Under the breast of a robot's body runs a gold rib. This is its inner piece on the left, glued to the belly shell. Sizes are seen from the front: x from the centre line, z above the floor.

- Shell surface, smooth through these superelliptic sections (z: half width / front y / centre y / exponent): 1110: 108 / −109 / 8 / 2.7; 1170: 113 / −115 / 5 / 2.7; 1220: 118 / −126 / 0 / 2.5.
- Glue line 0.15.
- Red armour, 5 proud, borders it inside and below along (52, 1196), (51, 1182), (59, 1171), (74, 1164), (108, 1164).
- A gold wing borders it above, along (40, 1193) to (96, 1218). It is glued to the chest shell, which is screwed on after the belly shell; both shells have holes of 4.5 for M4 screws.
- The rib's outer piece begins on a line from about (87, 1194) to (94, 1167).
- It should stand out from the red armour, by 5 at most.
- No load but touch. 60 a year, and as many mirrored.

Three neighbours leave a small field with seven sides, on a surface that curves both ways. Sintered PA12 gives that underside directly, and gold paint gives the finish.

I make it stand 7 off the shell. The red armour beside it stands 5, so the rib rises 2 above it and catches the light as a separate piece. Both figures hold at the middle of the front and at the side; on the rounded part between, where the rib lies, both plates come out up to a tenth thicker. Less the glue line the rib is 7.2 to 7.5 thick, solid, and too small for hollowing to be worth the trouble.

The outline has seven straight sides, 39 wide and 35 high. It keeps about 2 from the outer piece and from the red armour, from which it draws away to 4 at both ends. At its upper inner corner, (57, 1198.5), it comes within 1.9 of the wing. It needs that much: the wing only arrives with the chest shell, so the rib can't be set from it, and the screws let each shell shift by 0.25, before any error of sintering or glue. With the corner 1.5 higher the gap would be about half a millimetre, and the two shifts alone could all but close it. Its sides are cut straight back, square to the front view, so someone facing the robot looks straight into the gaps. They are not even: the one under the wing opens to 20 at the rib's outer upper corner.

The model, in CadQuery:

```python
"""Gold rib left."""

import math
import cadquery as cq

BOND = 0.15  # glue line under armour and skin
FAR = 600  # clear of any piece
sin, cos = (lambda a: math.sin(math.radians(a))), (lambda a: math.cos(math.radians(a)))


def oval(row, turn):
    """The point of a row (z, x0, x1, y0, y1, front, back, mid) at an angle from +x; front and back: 2 an ellipse, 4 nearly square."""
    z, x0, x1, y0, y1, front, back, mid = row
    power, deep = (back, y1 - mid) if sin(turn) > 0 else (front, y0 - mid)
    return cq.Vector(
        (x0 + x1) / 2 + (x1 - x0) / 2 * math.copysign(abs(round(cos(turn), 9)) ** (2 / power), cos(turn)),
        mid + deep * abs(round(sin(turn), 9)) ** (2 / power),
        z,
    )


def spaced(row, start, count):
    """Points at even steps along half of a row."""
    fine = [oval(row, start + k * 0.75) for k in range(241)]
    run = [0]
    for a, b in zip(fine, fine[1:]):
        run.append(run[-1] + (b - a).Length)
    points, i = [fine[0]], 0
    for k in range(1, count):
        s = run[-1] * k / count
        while run[i + 1] <= s:
            i += 1
        points.append(fine[i] + (fine[i + 1] - fine[i]) * ((s - run[i]) / (run[i + 1] - run[i])))
    return [*points, fine[-1]], run[-1] / count


def section(row, count=12):
    edges = []
    for start, way in ((0, 1), (180, -1)):
        points, step = spaced(row, start, count)
        tangents = [cq.Vector(0, way * step, 0), cq.Vector(0, -way * step, 0)]
        edges.append(cq.Edge.makeSpline(points, tangents=tangents, parameters=list(range(count + 1)), scale=False))
    return cq.Wire.assembleEdges(edges)


def even(rows, count):
    """Rows at even steps, on curves that pass through the given ones and never overshoot them."""
    steps = [math.hypot(b[0] - a[0], max(abs(v - u) for u, v in zip(a[1:5], b[1:5]))) for a, b in zip(rows, rows[1:])]
    rates = [[(v - u) / h for u, v in zip(a, b)] for a, b, h in zip(rows, rows[1:], steps)]
    slopes = [rates[0], *([2 * p * q / (p + q) if p * q > 0 else 0 for p, q in zip(a, b)] for a, b in zip(rates, rates[1:])), rates[-1]]
    out = []
    for i in range(count):
        s, k = i * sum(steps) / (count - 1), 0
        while k < len(steps) - 1 and s > steps[k]:
            s, k = s - steps[k], k + 1
        t, h = s / steps[k], steps[k]
        out.append([
            (1 + 2 * t) * (1 - t) ** 2 * a + t * (1 - t) ** 2 * h * p + t * t * (3 - 2 * t) * b + t * t * (t - 1) * h * q
            for a, b, p, q in zip(rows[k], rows[k + 1], slopes[k], slopes[k + 1])
        ])
    return out


def sunk(rows, depth):
    """The rows of the surface that lies so deep under the given one."""
    out = []
    for k, row in enumerate(rows):
        a, b = rows[max(k - 1, 0)], rows[min(k + 1, len(rows) - 1)]
        lean = [math.atan2((b[i] - a[i]) * way, b[0] - a[0]) for i, way in zip((1, 2, 3, 4), (1, -1, 1, -1))]
        drop = depth * sum(map(math.sin, lean)) / 4
        inward = [max((abs(depth) - math.copysign(1, depth) * drop * math.sin(t)) / math.cos(t), 0.2 * abs(depth)) for t in lean]
        out.append([
            row[0] - drop,
            *(row[i] + way * math.copysign(min(w, 2.5 * abs(depth)), depth) for i, way, w in zip((1, 2, 3, 4), (1, -1, 1, -1), inward)),
            *row[5:],
        ])
    return out


def skin(rows, depth=0, count=22):
    """A smooth solid through rows that rise along z, or the one so deep under it."""
    return cq.Workplane(obj=cq.Solid.makeLoft([section(row) for row in sunk(even(rows, count), depth)]))


TORSO_ROWS = ((868, -40, 40, -80, 70, 3, 3, 0), (900, -66, 66, -98, 95, 3, 3.2, 0), (945, -86, 86, -98, 108, 2.8, 3.4, 0), (990, -101, 101, -96, 113, 2.7, 3.6, 5),
              (1040, -103, 103, -105, 115, 2.7, 3.6, 8), (1110, -108, 108, -109, 117, 2.7, 3.6, 8), (1170, -113, 113, -115, 118, 2.7, 3.4, 5), (1220, -118, 118, -126, 118, 2.5, 3.2, 0),
              (1265, -125, 125, -131, 116, 2.5, 3, -5), (1305, -131, 131, -129, 111, 2.7, 3, -5), (1335, -131, 131, -114, 104, 3, 3, -5), (1360, -122, 122, -96, 96, 3, 3, -2),
              (1376, -100, 100, -76, 87, 2.6, 2.8, 4), (1385, -66, 66, -56, 76, 2.2, 2.2, 10))
RIB_INNER = [(57, 1198.5), (72, 1201), (85, 1191), (92, 1168), (74, 1166), (60, 1173), (53, 1183)]  # the first corner keeps 1.9 from the wing


def on_torso(edge, high):
    """A plate that follows the front of the torso."""
    front = cq.Workplane("XZ", origin=(0, -10, 0)).polyline(edge).close().extrude(FAR - 10)
    return front.intersect(skin(TORSO_ROWS, -high))


rib = on_torso(RIB_INNER, 7).cut(skin(TORSO_ROWS, -BOND))

result = rib
```
